Two equal flat bars, side by side, link three bell cranks to one output lever in a breaker. Positions run rightward from the left crank's pin, with the breaker closed; heights count from the line of pins.

- Pins: Ø10 at 0, 380, 474 (output lever) and 760 mm; Ø12 at 140 mm.
- To open, the bar moves 40 mm right. It may overrun 4.1 mm left.
- A fixed plate, from 70 to 78 mm and from height 17 mm up, must stop it at both ends.
- At the end of opening, the bar must lift a round toe (radius 5 mm, at 660 mm, its underside at height 13 mm) by at least 5 mm.
- Load per bar: each crank pushes 400 N right, held at 474 mm; a spring at 140 mm adds 316 N right and 172 N up.
- 1,200 a year.

The left part of the bar is in compression, so buckling sets the thickness. Between 0 and 380 mm it carries up to 716 N. A bar 25 x 4 mm buckles at π² × 210,000 × 133 / 380² = 1,910 N, a factor of 2.7. At 3 mm the factor would be only 1.1.

The spring's upward pull bends it edgewise with about 41 MPa at the 12 mm hole, which S355 carries easily.

Everything else is outline, so the bar is laser-cut from sheet and its holes are reamed in a jig, which keeps the pair alike. Two ears rise to 28 mm height and overlap the stop plate by 11 mm. Their faces stand at 30 and 82.1 mm, so they meet it after 40 mm and 4.1 mm of travel.

A ramp 6 mm high, with its crest at 617 to 623 mm, arrives under the toe at the end of the stroke and lifts it 5.5 mm.

The model, in build123d:

```python
"""Drive bar. Two join the output lever to the three bell cranks; the ears meet the buffer plate at both ends of the stroke, and the ramp lifts the closing hook.

x = 0 lies 360 mm to the right of the left crank's pin, and y = 0 is the line of pins.
"""

from math import asin, cos, degrees, dist, radians, sin
from build123d import *

def polar(radius, angle, centre=(0, 0)):
    return (centre[0] + radius * cos(radians(angle)), centre[1] + radius * sin(radians(angle)))


PITCH = 380
POLES = (-PITCH, 0, PITCH)
GAP, WIPE = 13, 3
PIVOT_OFFSET = 40
PIVOT_Z = 145
LEVER_ARM = 100
HALF_SWING = degrees(asin((GAP + WIPE) / 2 / PIVOT_OFFSET))
OVERSHOOT = 2.4
BAR_PIN = polar(LEVER_ARM, -90 - HALF_SWING)  # from a pivot
BAR_Z, BAR_STROKE = PIVOT_Z + BAR_PIN[1], -2 * BAR_PIN[0]
LINK_PIN_D = 10
PIVOT_D = 12
BAR_T = 4
BAR_H = 25
BUFFER_PLATE_X = -290
BUFFER_PLATE_T = 8
POSITION_AT = (-200, 99)
FORK_PIN = (POSITION_AT[0] + BAR_PIN[0], BAR_Z)
OUTPUT_AT = (134, PIVOT_Z)
LATCH_ROLLER = (OUTPUT_AT[0] + BAR_PIN[0], BAR_Z)
HOOK_TOE_R = 5
HOOK_TOE = (300, BAR_Z + BAR_H / 2 + HOOK_TOE_R + 0.5)
RAMP_H, RAMP_L, RAMP_TOP = 6, 14, 6
CUT = Mode.SUBTRACT


def outline(points, plane=Plane.XY):
    """A polygon; a third number rounds that corner."""
    with BuildSketch(plane) as sketch:
        Polygon(*[p[:2] for p in points], align=None)
        for radius in sorted({p[2] for p in points if any(p[2:])}):
            corners = [p[:2] for p in points if p[2:] == (radius,)]
            fillet([v for v in sketch.vertices() if any(dist(c, (v.X, v.Y)) < 1e-5 for c in corners)], radius)
    return sketch.sketch


def round_bar(diameter, start, end, at=((0, 0),), plane=Plane.XY, mode=Mode.ADD):
    with BuildSketch(plane.offset(start)) as sketch:
        with Locations(*at):
            Circle(diameter / 2)
    extrude(sketch.sketch, end - start, mode=mode)


def holes(diameter, at=((0, 0),), start=-1000, end=1000, plane=Plane.XY):
    round_bar(diameter, start, end, at, plane, CUT)


def block(length, width, start, end, at=((0, 0),), radius=0, plane=Plane.XY, mode=Mode.ADD):
    with BuildSketch(plane.offset(start)) as sketch:
        with Locations(*at):
            RectangleRounded(length, width, radius) if radius else Rectangle(length, width)
    extrude(sketch.sketch, end - start, mode=mode)


BAR_PINS = [x + PIVOT_OFFSET + BAR_PIN[0] for x in POLES] + [LATCH_ROLLER[0]]

start, end, ear = BAR_PINS[0] - BAR_H / 2, BAR_PINS[2] + BAR_H / 2, 14
over = BAR_PIN[0] - polar(LEVER_ARM, -90 - HALF_SWING - OVERSHOOT)[0]
ears = [(BUFFER_PLATE_X - BAR_STROKE - ear / 2, 14), (BUFFER_PLATE_X + BUFFER_PLATE_T + over + ear / 2, 14)]
crest, edge = HOOK_TOE[0] - BAR_STROKE + RAMP_TOP / 2, BAR_H / 2
ramp = [(crest + RAMP_L, edge), (crest, edge + RAMP_H, 5), (crest - RAMP_TOP, edge + RAMP_H, 2), (crest - RAMP_TOP - RAMP_H, edge)]
with BuildPart() as piece:
    block(end - start, BAR_H, 0, BAR_T, [((start + end) / 2, 0)], 10)
    block(ear, 28, 0, BAR_T, ears, 2)
    extrude(outline(ramp), BAR_T)
    holes(LINK_PIN_D, [(x, 0) for x in BAR_PINS])
    holes(PIVOT_D, [(FORK_PIN[0], 0)])

result = piece.part
```
